An emergency stop button on a field robot is fixed to a mast post and gets slapped from above with up to 200 N. The post is a tube 26.9 mm in diameter; from its axis, with x outward, y forward and z up from the underside of the button's box, M6 bolts cross it along x at z -22 and -52. The box is 54 mm in x and 60 mm in y, centred at (22, 78), and is held by M4 screws at (3, 56) and (41, 100), while its cable climbs 24 mm ahead of the post's axis and enters the box's rear face. It stands in rain and spray, within reach of hands, and 40 robots a year each need one.

The box sits ahead of the post and the bolts cross it sideways, so an L works: an upright leaf against the post's inboard side and a shelf folded outward under the box. It is laser-cut from 3 mm S235, folded once, tumbled and powder coated.

The leaf runs from 12 mm behind the post's axis to 110 mm ahead. Two bolts 30 mm apart keep it from turning. The shelf exists only from y 46 to 110, under the box. Behind that it is cut away, which clears the post and leaves the cable a free path.

The slap acts 35.5 mm from the leaf's face: 200 N × 35.5 mm = 7.1 N m on a fold 64 mm wide. With 64 × 3² / 6 = 96 mm³ that gives 74 MPa, a third of the steel's yield.

The free corners are rounded to 6 mm for the hands: the shelf's two outer ones, the leaf's two lower ones, and the leaf's upper rear one, at y -12 and z -9, which the cut behind the shelf would otherwise leave square within reach.

The model, in CadQuery:

```python
"""Stop bracket. Lies against the inboard side of the right post; the origin is on the post's axis, level with the shelf."""

import cadquery as cq

SHEET_T = 3
LOWER_POST = (26.9, 2)
STOP_BOX = (54, 60, 48)
STOP_SCREWS = [(-19, -22), (19, 22)]
FRONT_STOP_AT = (22, 78)
STOP_BRACKET_BOLTS = (-22, -52)
CLEAR = {3: 3.4, 4: 4.5, 5: 5.5, 6: 6.6, 8: 9, 10: 11, 12: 13.5}  # ISO 273 clearance holes
FAR = 2000

x, y = -LOWER_POST[0] / 2 - SHEET_T, FRONT_STOP_AT[1] + STOP_BOX[1] / 2 + 2  # outer face of the leaf, rear edge
right = FRONT_STOP_AT[0] + STOP_BOX[0] / 2 + 2
bottom = STOP_BRACKET_BOLTS[1] - 12
bend = 2 * SHEET_T  # outside radius; the inside radius is SHEET_T

# The section of bent sheet, in x and z
bracket = (
    cq.Workplane("XZ", origin=(0, y, 0))
    .moveTo(x, bottom)
    .lineTo(x, -bend)
    .tangentArcPoint((bend, bend))
    .lineTo(right, 0)
    .lineTo(right, -SHEET_T)
    .lineTo(x + bend, -SHEET_T)
    .tangentArcPoint((-SHEET_T, -SHEET_T))
    .lineTo(x + SHEET_T, bottom)
    .close()
    .extrude(y + 12)
)

# Only the rear part keeps its top flange
bracket = bracket.cut(
    cq.Workplane("XY", origin=(0, 0, -3 * SHEET_T))
    .rect(FAR, 2 * (y - STOP_BOX[1] - 4))
    .extrude(3 * SHEET_T)
)

# Flange corners, lower leaf corners and the leaf's upper corner at the low-y end
bracket = bracket.edges("(|Z and >X) or (|X and <Z) or (|X and <Y)").fillet(6)

bolt_holes = (
    cq.Workplane("YZ")
    .pushPoints([(0, z) for z in STOP_BRACKET_BOLTS])
    .circle(CLEAR[6] / 2)
    .extrude(FAR, both=True)
)
screw_holes = (
    cq.Workplane("XY")
    .pushPoints([(FRONT_STOP_AT[0] + u, FRONT_STOP_AT[1] + v) for u, v in STOP_SCREWS])
    .circle(CLEAR[4] / 2)
    .extrude(FAR, both=True)
)

result = bracket.cut(bolt_holes).cut(screw_holes)
```
